A van bench needs the fixed half of a sliding slatted bed surface. x runs from midway between the side frames to the aisle, y from the tailgate end, z up from this part's underside.

- Side frames carry it on flanges from x = ±290 to ±327, with M5 nuts at x = ±304, y = 55, 195, 353, 511, 669 and 827.
- A channel with M5 bolts hangs under it at x = 112, y = 37, 195, 353, 511, 669 and 827.
- A leaf slides 390 towards the aisle, its top at z = 18, flush with this part. Its six fingers are 72 wide, centred from y = 116 to 906 at 158 pitch, and start at x = -310. Each has side ledges 8 wide and 8.5 high. A spine joins them from x = 322 and begins at y = 46. The last finger runs on to the wall edge.
- The leaf must not lift out.
- An end rail is screwed to the face at y = 0, at x = -150, 48 and 246, z = 9.
- Room: x from -360 to 370, y up to 950.
- Load: 800 N from a knee on one slat. Damp air.
- 300 a year.

The leaf's fingers turn this part into a comb: slats tied by a 38 mm strip along the wall. It is 18 mm birch plywood with its face grain along the slats, CNC-routed and varnished.

Each slot is 2 mm wider than its finger on either side. From below, the slot is widened to a height of 9.5 mm. That leaves lips 8 mm wide on the slats, which lap over the finger ledges with 1 mm of play and hold the leaf down.

A full slat is then 82 mm wide above and 66 mm below. Taken alone over the 580 mm between flanges, 800 N gives 116 N·m and 31 MPa, against about 40 MPa for birch plywood. The channel at x = 112 lowers that by sharing the load.

Inside corners have a 10 mm radius, which a 12 mm cutter can follow. Bolt heads are countersunk under the cushion. The end rail's screws get 3.5 mm pilots, 34 mm deep, in the edge.

The model, in CadQuery:

```python
"""Box deck."""

import cadquery as cq

DECK_T = 18
PLAY = 0.5
M5_HOLE = 5.5
M5_SINK = 11.2
PILOT = 3.5
PILOT_DEPTH = 34
SIDES = (1, -1)  # aisle, wall
WALL_X = -350
AISLE_X = 365
DECK_L = 942
DECK_R = 45
RAIL_Y, RAIL_L = 416, 740
SPINE_X = 322
TIP_X = -310
FIX_X = 304
FINGERS, FINGER_PITCH, FINGER_W, FINGER_R, FINGER_PLAY, LEDGE, LEDGE_T, LEDGE_PLAY = 6, 158, 72, 10, 2, 8, 8.5, 1
FINGER_YS = [DECK_L - FINGER_W / 2 - i * FINGER_PITCH for i in reversed(range(FINGERS))]
SLAT_YS = [y - FINGER_PITCH / 2 for y in FINGER_YS]
DECK_BOLT_YS = [55, *SLAT_YS[1:]]
CENTRE_X = 112
END_SCREW_XS = (-150, 48, 246)
DECK_FACE = cq.Workplane("XY", origin=(0, 0, DECK_T))


def comb(finger_w, height, play=0, past=0):
    """Makes the leaf's shape: a spine with fingers toward the wall, of which the last makes the deck's end."""
    tip, start, half, outer = TIP_X - play, RAIL_Y - RAIL_L / 2 - play, finger_w / 2 + play, AISLE_X - PLAY + past
    fingers = [p for y in FINGER_YS[:-1] for p in ((SPINE_X, y - half), (tip, y - half), (tip, y + half), (SPINE_X, y + half))]
    last = [(SPINE_X, FINGER_YS[-1] - half), (WALL_X - past, FINGER_YS[-1] - half), (WALL_X - past, DECK_L + past), (outer, DECK_L + past)]
    return (
        cq.Workplane("XY")
        .polyline([(outer, start), (SPINE_X, start), *fingers, *last])
        .close()
        .extrude(height)
        .edges("|Z")
        .fillet(FINGER_R)
    )


def make_forward_deck():
    """Its slats lie between the leaf's fingers and lap over their ledges."""
    deck = (
        cq.Workplane("XY", origin=(WALL_X, 0, 0))
        .box(AISLE_X - WALL_X, DECK_L, DECK_T, centered=False)
        .edges("|Z")
        .fillet(DECK_R)
    )
    for width, height in ((FINGER_W, DECK_T), (FINGER_W + 2 * LEDGE, LEDGE_T + LEDGE_PLAY)):
        deck = deck.cut(comb(width, height, FINGER_PLAY, 2 * FINGER_R))
    return (
        deck.copyWorkplane(DECK_FACE)
        .pushPoints([(s * FIX_X, y) for s in SIDES for y in DECK_BOLT_YS] + [(CENTRE_X, y) for y in SLAT_YS])
        .cskHole(M5_HOLE, M5_SINK, 90)
    )


result = (
    make_forward_deck()
    .copyWorkplane(cq.Workplane("XZ"))
    .pushPoints([(x, DECK_T / 2) for x in END_SCREW_XS])
    .hole(PILOT, PILOT_DEPTH)
)
```
